Dust must stay out of a guide block that slides on an oiled rail, at -10 to +60 °C. Design the wiper for its end. It is carried by a steel plate 0.4 mm thick, 19.2 mm wide, from 2.4 to 9.5 mm above the bed, whose opening clears the rail by 0.6 mm.

The rail is 9 x 6.5 mm. Its top has holes for M3 cap screws every 20 mm, 6.5 mm wide at the edge and 3.5 mm deep to the screw's seat. Each side has a groove for 1.6 mm balls, centred 4.8 mm out and 4.2 mm up. At its bottom is a slot 0.7 mm high, reaching in to 3.35 mm from the centreline.

Two screws clamp the plate 7.8 mm out and 7.6 mm up. Their heads, 2.4 mm wide and 0.5 mm high, must bear on steel. Oil goes in through a 1.2 mm hole, 8.2 mm up on the centreline. Two blocks may butt end to end, so the heads must not stand proud; you have 1 mm beyond the plate. Drag may be 0.2 N at most.

Oil and the temperature range suit nitrile rubber, moulded straight onto the plate so that nothing has to be glued by hand. It is 0.8 mm thick, which covers the 0.5 mm screw heads when blocks butt. Openings of 2.6 mm let those heads sit on the steel.

The lip follows the rail's top, sides and ball grooves with 0.08 mm of squeeze. A slanted inner face and a relief groove 0.4 mm deep leave it about 0.26 mm thick at the groove's floor, so it bends instead of pressing hard. I estimate a drag of 0.12 N, to be tested. The tip ends in a 0.25 mm flat that wipes.

Rubber squeezed into the narrow slots would add drag, so small tabs fill them with 0.05 mm of clearance. They screen out coarse dirt only. Over the rail's screw holes the lip has nothing to wipe, and dirt lying in them would pass under it, so they must be plugged flush with the top once the rail is screwed down. A cap screw's 3 mm head leaves only 0.5 mm above it, too little to hold a plug, so the rail needs M3 screws with a low 2 mm head, which leave 1.5 mm. A 1.2 mm hole lets the oil through.

The model, in CadQuery:

```python
"""End seal. Rubber on the plate's outer face; the screw heads bear on the steel."""

import math

import cadquery as cq

RAIL_W = 9
RAIL_H = 6.5
RAIL_EDGE = 0.3
SLOT_W, SLOT_FLOOR = 0.7, 3.35  # round-bottomed; makes room for a wire that keeps the balls in the block
BALL_Z = 4.2
BALL_D = 1.6
BALL_Y = 4.8
SEAL_SCREW_AT = (7.8, 7.6)
SEAT_D = 2.6
CAP_W = 19.6
CAP_TOP = 9.7
CAP_UNDER = 2.2
CAP_CORNER = 0.8
OIL_D = 1.2
OIL_Z = 8.2
SEAL_T, SEAL_INSET = 1.2, 0.2
PLATE_T = 0.4
LIP_ROOT, LIP_FLAT, LIP_SQUEEZE, TAB_GAP = 0.4, 0.25, 0.08, 0.05
RELIEF_GAP, RELIEF_DEPTH = 0.6, 0.4  # the groove that lets the lip bend


def pair(y, z):
    return [(y, z), (-y, z)]


def wire_slots(x, gap):
    """The slots at the bottom of both rail grooves, less a gap all round."""
    return (
        cq.Workplane("YZ", origin=(x, 0, 0))
        .pushPoints(pair(BALL_Y, BALL_Z))
        .slot2D(2 * (BALL_Y - SLOT_FLOOR - gap), SLOT_W - 2 * gap)
    )


def rail_opening(x, gap, tongues=False):
    """The room round the rail, with or without a tongue in each groove."""
    side, top = RAIL_W / 2 + gap, RAIL_H + gap
    edge = RAIL_EDGE + gap / 2
    r = BALL_D / 2 - gap
    opening = cq.Workplane("YZ", origin=(x, 0, 0)).moveTo(-side, 0).lineTo(side, 0)
    if tongues:
        h = math.sqrt(r**2 - (BALL_Y - side) ** 2)
        opening = opening.lineTo(side, BALL_Z - h).threePointArc(
            (BALL_Y - r, BALL_Z), (side, BALL_Z + h)
        )
    opening = (
        opening.lineTo(side, top - edge)
        .lineTo(side - edge, top)
        .lineTo(edge - side, top)
        .lineTo(-side, top - edge)
    )
    if tongues:
        opening = opening.lineTo(-side, BALL_Z + h).threePointArc(
            (r - BALL_Y, BALL_Z), (-side, BALL_Z - h)
        )
    return opening.close()


def lip_loft(*sections):
    """A ruled solid through rail openings, each given by its x and gap."""
    wires = [rail_opening(x, gap, tongues=True).val() for x, gap in sections]
    return cq.Workplane(obj=cq.Solid.makeLoft(wires, True))


def lip_relief():
    """The groove in the seal's outer face that leaves a thin, slanted lip."""
    lip = lip_loft((SEAL_T - RELIEF_DEPTH, LIP_ROOT), (SEAL_T, LIP_FLAT - LIP_SQUEEZE))
    return rail_opening(SEAL_T, RELIEF_GAP).extrude(-RELIEF_DEPTH).cut(lip)


seal = (
    cq.Workplane("YZ", origin=(PLATE_T, 0, 0))
    .moveTo(0, (CAP_UNDER + CAP_TOP) / 2)
    .rect(CAP_W - 2 * SEAL_INSET, CAP_TOP - CAP_UNDER - 2 * SEAL_INSET)
    .extrude(SEAL_T - PLATE_T)
    .edges("|X")
    .chamfer(CAP_CORNER)
)
holes = (
    cq.Workplane("YZ", origin=(PLATE_T, 0, 0))
    .pushPoints(pair(*SEAL_SCREW_AT))
    .circle(SEAT_D / 2)
    .moveTo(0, OIL_Z)
    .circle(OIL_D / 2)
    .extrude(SEAL_T - PLATE_T)
)
seal = seal.cut(holes)

# The lip tapers to a flat that wipes the rail's top, sides and grooves
seal = seal.cut(
    lip_loft((PLATE_T, LIP_ROOT), (SEAL_T - LIP_FLAT, -LIP_SQUEEZE), (SEAL_T, -LIP_SQUEEZE))
)

# Tabs screen the wire slots without touching them
tabs = (
    wire_slots(SEAL_T, TAB_GAP)
    .extrude(-LIP_FLAT)
    .intersect(rail_opening(SEAL_T, 0, tongues=True).extrude(-LIP_FLAT))
)
seal = seal.union(tabs).cut(lip_relief())

result = seal
```
